- The last gear of a toy robot's lift and one half of its overload clutch.
- Runs loose on a 3 mm steel pin at about 22 rpm, in both directions.
- Datum: the clutch face; distances along the pin, outwards.
- Clutch mate: a nylon ring with 48 V ridges, flanks at 40° to the face, radius 12.8 to 14.9 mm, standing 0.45 mm past the datum.
- A coil spring, 9 mm outside and 7.6 mm inside, presses it on the ring with 7 N through a washer 7 x 13 x 0.5 mm. The spring's far end is at 13.5 mm.
- To slip, it moves out by 0.45 mm; a fixed boss starts at 8.9 mm.
- Driven by a 12-tooth pinion, module 0.5, shift +0.3, 20 mm from the pin, from 1.2 to 9.3 mm.
- A window shows it up to 5.4 mm; teeth must not show there.
- Slips at up to 0.12 N m. 150,000 a year.

Centres of 20 mm with a 12-tooth pinion give 68 teeth. They sit at the outer end, from 5.4 to 8.1 mm, behind the cover. What shows in the window is a smooth drum of 16.1 mm radius, just under the tooth roots, so the long pinion passes beside it.

The V grooves are moulded straight into the drum's inner edge, 48 of them and 0.55 mm deep. Acetal suits both the clutch, against nylon, and the running teeth. At 0.12 N m the teeth carry only 0.12 / 0.017 = 7 N.

Behind a 1.5 mm web the drum is hollow and takes washer and spring, so the clutch needs little extra length. A 6.6 mm boss centres the spring and makes the 3.1 mm bore 7.5 mm long, which keeps the gear square to the pin. The gear ends at 8.1 mm and has 0.8 mm to back out.

The part in build123d (millimetres):

```python
"""Lift gear."""

from functools import cache
from math import acos, atan2, cos, degrees, radians, sin, tan
from build123d import *

CUT = Mode.SUBTRACT


def polar(centre, radius, angle):
    return centre[0] + radius * cos(radians(angle)), centre[1] + radius * sin(radians(angle))


DRAFT = 0.6
FINE = 0.1
AXLE_D = 3
MODULE, SHIFT, BACKLASH = 0.5, 0.3, 0.08
PINION_TEETH = 12
LIFT_TEETH = 68
FACE = 2.7
LIFT_GEAR_W = 8.1
LIFT_GEAR_WEB = 1.5
LIFT_DRUM_R = 16.1
SPRING_SEAT_D = 6.6
CROWN_TEETH, CROWN_R, CROWN_DEPTH, CROWN_FLANK, CROWN_GAP = 48, 12.6, 0.6, 40, 0.1  # the clutch's V teeth: inner radius, degrees from the face


def outline(corners, inset=0):
    """A face through corners (u, v) or (u, v, radius), set in all round."""
    points = [Vector(c[0], c[1]) for c in corners]
    way = 1 if sum(a.cross(b).Z for a, b in zip(points, points[1:] + points[:1])) > 0 else -1
    stops = []
    for k, corner in enumerate(corners):
        before, after = (points[k] - points[k - 1]).normalized(), (points[(k + 1) % len(points)] - points[k]).normalized()
        turn = atan2(before.cross(after).Z, before.dot(after))
        left = Vector(-before.Y - after.Y, before.X + after.X).normalized()
        tip = points[k] + left * (way * inset / cos(turn / 2))
        if len(corner) == 2:
            stops.append([tip])
            continue
        hand = 1 if turn > 0 else -1
        radius = max(corner[2] - hand * way * inset, 0.15)
        leg = radius * tan(abs(turn) / 2)
        stops.append([tip - before * leg, tip + left * (hand * radius * (1 / cos(turn / 2) - 1)), tip + after * leg])
    edges = []
    for stop, following in zip(stops, stops[1:] + stops[:1]):
        if len(stop) == 3:
            edges.append(Edge.make_three_point_arc(*stop))
        edges.append(Edge.make_line(stop[-1], following[0]))
    return Face(Wire(edges))


def both_sides(corners):
    """The whole of a symmetric outline from its half at x >= 0."""
    return corners + [(-c[0], *c[1:]) for c in reversed(corners) if c[0]]


def slab(corners, start, end, inset=0, draft=DRAFT, plane=Plane.YZ):
    """An outline drawn out from start to end, narrowing by the draft."""
    taper = abs(end - start) * tan(radians(draft))
    return Solid.make_loft([(plane.offset(at) * outline(corners, by)).outer_wire() for at, by in ((start, inset), (end, inset + taper))], ruled=True)


def teeth(count):
    """Involute spur gear, 20 degrees, with a tooth on +x. Pinions are shifted out, wheels in."""
    shift = SHIFT if count == PINION_TEETH else -SHIFT
    pitch = MODULE * count / 2
    base, tip, root = pitch * cos(radians(20)), pitch + MODULE * (1 + shift), pitch - MODULE * (1.25 - shift)

    def half_angle(radius):
        pressure = acos(min(base / radius, 1))
        thickness = MODULE * (radians(90) + 2 * shift * tan(radians(20))) - BACKLASH / 2
        return degrees(thickness / 2 / pitch + tan(radians(20)) - radians(20) - tan(pressure) + pressure)

    start = max(base, root + 0.15)
    flank = [(radius, half_angle(radius)) for radius in (root, start, (start + tip) / 2, tip)]
    edges = []
    for k in range(count):
        up, down, following = ([polar((0, 0), radius, 360 * n / count + side * half) for radius, half in flank] for n, side in ((k, -1), (k, 1), (k + 1, -1)))
        edges += [Edge.make_line(*up[:2]), Edge.make_three_point_arc(*up[1:]), Edge.make_line(up[3], down[3]),
                  Edge.make_three_point_arc(*down[:0:-1]), Edge.make_line(down[1], down[0]), Edge.make_line(down[0], following[0])]
    return Face(Wire(edges))


def turned(corners, mode=Mode.ADD):
    """Revolves a half section (radius, z) about z."""
    return revolve(Plane.XZ * outline(corners), Axis.Z, mode=mode)


def shaft_hole(d, z0, z1, lead=0.3):
    """Cuts a hole along z with a lead-in at both ends."""
    return turned([(0, z0), (d / 2 + lead, z0), (d / 2, z0 + lead), (d / 2, z1 - lead), (d / 2 + lead, z1), (0, z1)], CUT)


def crown(outer, height):
    """V ridges that stand round z on z = 0, cut off at this height."""
    foot, top = ((CROWN_DEPTH - z) / tan(radians(CROWN_FLANK)) for z in (-CROWN_GAP, height))
    ridge = slab(both_sides([(foot, -CROWN_GAP), (top, height)]), CROWN_R - 0.5, outer, draft=0)
    return [Rot(0, 0, 360 * k / CROWN_TEETH) * ridge for k in range(CROWN_TEETH)]


@cache
def make_lift_gear():
    """A smooth drum with the clutch's V grooves in its inner edge, and spur teeth at its outer end."""
    drum, floor = LIFT_DRUM_R, CROWN_DEPTH + LIFT_GEAR_WEB
    with BuildPart() as gear:
        extrude(Plane.XY.offset(LIFT_GEAR_W) * teeth(LIFT_TEETH), -FACE)
        turned([(0, CROWN_DEPTH), (CROWN_R - 0.2, CROWN_DEPTH), (CROWN_R, 0), (drum - 0.1, 0), (drum, LIFT_GEAR_W - 1), (0, LIFT_GEAR_W - 1)])
        turned([(SPRING_SEAT_D / 2 - 0.1, LIFT_GEAR_W), (SPRING_SEAT_D / 2, floor), (drum - 1.6, floor, 0.5), (drum - 1.45, LIFT_GEAR_W)], CUT)
        add(crown(drum + 0.5, CROWN_DEPTH - CROWN_GAP / 2), mode=CUT)
        shaft_hole(AXLE_D + FINE, CROWN_DEPTH, LIFT_GEAR_W)
    return gear.part


result = make_lift_gear()
```
